Your part links an arm's elbow joint to its forearm roll joint. Datum: elbow axis at the arm's mid-plane. The roll axis runs fore and aft, 88 mm above.

Elbow: the part swings in a 44 mm fork whose edges reach 40 mm from the axis. A 62 mm reducer enters from the far side; its 44 mm output faces near, 3 mm beyond mid-plane, with six M4 on a 34 circle and a 3 mm dowel. A 30 x 42 x 7 bearing supports the near side. With the arm folded, a 3 mm setting pin passes through the fork's far wall into the part, 35 mm below the axis and 1.8 behind it.

Roll: a reducer with a 54 mm body seats against a face 68 mm forward, eight M3 on a 64 circle. On the same circle, 45 degrees down on the far side, a 6 mm pin passes through its flange into the part and stops the roll. Its 28 mm square motor lies behind, centred 20.1 below the roll axis and 16.3 to the far side, ending 36 mm behind the datum. Motor bracket, drive board and a hood need M3 and M2.5 threads.

A cable with a 9 mm plug passes from elbow to motor space. Peak torques are 54 N m at the elbow and 18 in roll. We make 20 a year.

Two reducers must stay square to each other, 88 mm apart. I mill the part from one 6061 billet, worked from four sides, so no bolted joint lies between the axes.

The neck is 42 mm wide and leaves 1 mm each side in the fork. Its 38 mm radius gives 6.5 mm of wall round the reducer's 63 mm bore. From the other side comes the bearing seat. Between the two bores stays a 4 mm web that takes the output: at 54 N m, each of the six screws' share is 54 / 0.017 / 6 = 529 N, with a dowel to help.

Above, a saddle 24 mm long holds the roll reducer. Behind it an open tray carries motor and drive. The motor's underside is 34.1 mm below the roll axis, so the floor lies at 35 and is 3 mm thick. Its underside is 50 mm from the elbow axis, clear of the fork.

The cable rises through an 11 mm hole between two output screw heads. The hole runs on as a groove 3.1 mm deep in the web, which leaves only 0.9 mm there on a strip 10 mm wide. The torque goes round it: at the web's 38 mm rim, 54 / 0.019 = 2842 N passes through at least 95 x 3.5 mm of metal, at under 9 MPa, so the web holds.

The model, in CadQuery:

```python
"""Elbow housing. The origin lies on the roll axis, 290 mm in front of the elbow axis and 88 mm above it;
x points to the rear, y to the far side and z up. J3 is the elbow joint, J4 the roll joint."""

import math
import cadquery as cq

UP = (0, 0, 1)
NEAR = (0, -1, 0)
FAR = (0, 1, 0)
FRONT = (-1, 0, 0)
REAR = (1, 0, 0)
SIDES = (-1, 1)


def at(x, y, z, way=UP):
    """A plane whose normal points along way: out of the face that a screw's head bears on."""
    return cq.Plane(origin=(x, y, z), xDir=FAR if way[0] else REAR, normal=way)


def ring(pcd, count, start=0):
    angles = [math.radians(start + 360 * k / count) for k in range(count)]
    return [(pcd / 2 * math.cos(a), pcd / 2 * math.sin(a)) for a in angles]


PITCH = {2: 0.4, 2.5: 0.45, 3: 0.5, 4: 0.7, 5: 0.8, 6: 1, 8: 1.25, 10: 1.5, 16: 1}
TAP_DRILL = {2: 1.6, 2.5: 2.05, 3: 2.5, 4: 3.3, 5: 4.2, 6: 5, 8: 6.8, 10: 8.5, 16: 15}
CLEAR = {2: 2.4, 2.5: 2.9, 3: 3.4, 4: 4.5, 5: 5.5, 6: 6.6, 8: 9, 10: 11}
COUNTERBORE = {3: 6.2, 4: 7.8, 5: 9, 6: 11}
LEAD_IN = 0.5
PLAY = 0.02
ELBOW_OFFSET = 88
FORE_L = 290
UPPER_RISE = 21
FORE_RISE = 18
HOLLOW_14 = dict(body=54, mount=(64, 8, 22.5))
UNIT_17 = dict(body=62, face=33, out=44, bolts=(34, 6, 0), pin=(34, 1, 270))
SINGLE_DRIVE = (32, 26, 14)
SMALL_PLUG = 9
THIN_SEAT = 21 + PLAY  # a thin bearing's outer ring is set in retaining compound, and its inner ring floats on the trunnion
NECK_R, NECK_Y, SADDLE_R, SADDLE_X, SADDLE_FLOOR = 38, 21, 37, (222, 246, 328), -35
NECK_FILLET = 8.5
J3_OUTPUT_Y = 30 - UNIT_17["face"]
J4_UNIT = at(SADDLE_X[0], 0, 0, FRONT)
J4_STOP = ring(64, 1, 45)  # a pin through the roll reducer's flange; it stops the forearm at 168 degrees each way


def j3(y, way):
    """A plane square to the elbow axis, with its origin on the axis."""
    return at(FORE_L, y, -ELBOW_OFFSET, way)


def bore(plane, d, depth, points=((0, 0),)):
    return cq.Workplane(plane).pushPoints(list(points)).circle(d / 2).extrude(-depth)


def tap(plane, m, depth, points=((0, 0),)):
    """A blind thread, with the tap drill three pitches deeper."""
    return bore(plane, m, depth, points).union(bore(plane, TAP_DRILL[m], depth + 3 * PITCH[m], points))


def seat(plane, d, depth):
    """A bore with a lead-in."""
    lead_in = cq.Solid.makeCone(d / 2 + LEAD_IN, d / 2, LEAD_IN, plane.origin, plane.zDir * -1)
    return bore(plane, d, depth).union(cq.Workplane(obj=lead_in))


x0, x1, x2 = SADDLE_X
under = SADDLE_FLOOR - 3

neck = (
    cq.Workplane("XZ")
    .moveTo(x0, under + 1)
    .lineTo(x0, under)
    .lineTo(FORE_L - NECK_R - NECK_FILLET, under)
    .tangentArcPoint((FORE_L - NECK_R, under - NECK_FILLET), relative=False)
    .lineTo(FORE_L - NECK_R, -ELBOW_OFFSET)
    .threePointArc((FORE_L, -ELBOW_OFFSET - NECK_R), (FORE_L + NECK_R, -ELBOW_OFFSET))
    .lineTo(x2, under + 1)
    .close()
    .extrude(NECK_Y, both=True)
)
arch = (
    cq.Workplane("YZ", origin=(x0, 0, 0))
    .moveTo(-SADDLE_R, under)
    .lineTo(-SADDLE_R, 0)
    .threePointArc((0, SADDLE_R), (SADDLE_R, 0))
    .lineTo(SADDLE_R, under)
    .close()
    .extrude(x1 - x0)
)
saddle = cq.Workplane(origin=(x1, -SADDLE_R, under)).box(x2 - x1, 2 * SADDLE_R, -24 - under, centered=False)
pocket = cq.Workplane(at(x1 + 50, 0, -24)).rect(100, 62).extrude(SADDLE_FLOOR + 24).edges("|Z").fillet(8.5)
elbow = neck.union(arch).union(saddle).cut(pocket)

# roll joint
elbow = (
    elbow.cut(seat(J4_UNIT, HOLLOW_14["body"], x1 - x0))
    .cut(tap(J4_UNIT, 3, 8, ring(*HOLLOW_14["mount"])))
    .cut(bore(J4_UNIT, 6, 10, J4_STOP))
)

# elbow joint
tilt = math.radians(UPPER_RISE - FORE_RISE)
j3_zero = (35 * math.sin(tilt), -35 * math.cos(tilt))
elbow = (
    elbow.cut(bore(j3(NECK_Y, FAR), UNIT_17["body"] + 1, 22.5))
    .cut(seat(j3(J3_OUTPUT_Y + 1.5, FAR), UNIT_17["out"] + 2 * PLAY, 1.5))
    .cut(bore(j3(J3_OUTPUT_Y - 4, NEAR), 3, 4, ring(*UNIT_17["pin"])))
    .cut(bore(at(FORE_L + j3_zero[0], NECK_Y, -ELBOW_OFFSET + j3_zero[1], FAR), 3, 6))
    .cut(bore(j3(J3_OUTPUT_Y - 3.5, NEAR), CLEAR[4], 3.5, ring(*UNIT_17["bolts"])))
    .cut(bore(j3(J3_OUTPUT_Y - 3.5 - 7.5, NEAR), COUNTERBORE[4], 7.5, ring(*UNIT_17["bolts"])))
    .cut(seat(j3(-NECK_Y, NEAR), 2 * THIN_SEAT, 7))
    .cut(bore(j3(-NECK_Y, NEAR), 38, 14))
)

# the cable passes between two heads; its way runs on as a groove in the chamber's floor
elbow = elbow.cut(bore(at(FORE_L, -9.4, SADDLE_FLOOR), SMALL_PLUG + 2, ELBOW_OFFSET + SADDLE_FLOOR - 4))

# hood screws
for side in SIDES:
    flank = at(0, side * SADDLE_R, -30, (0, side, 0))
    elbow = elbow.cut(tap(flank, 3, 7.5, [(227, 0)])).cut(bore(flank, 3, 7.5, [(268, 0), (310, 0)]))

# bracket and drive screws
drive_x = SINGLE_DRIVE[0] / 2 - 3
elbow = elbow.cut(tap(at(279, -15, SADDLE_FLOOR), 3, 6, [(0, -8), (0, 8)])).cut(
    tap(at(312, -16, SADDLE_FLOOR), 2.5, 4.5, [(-drive_x, 0), (drive_x, 0)])
)

result = elbow
```
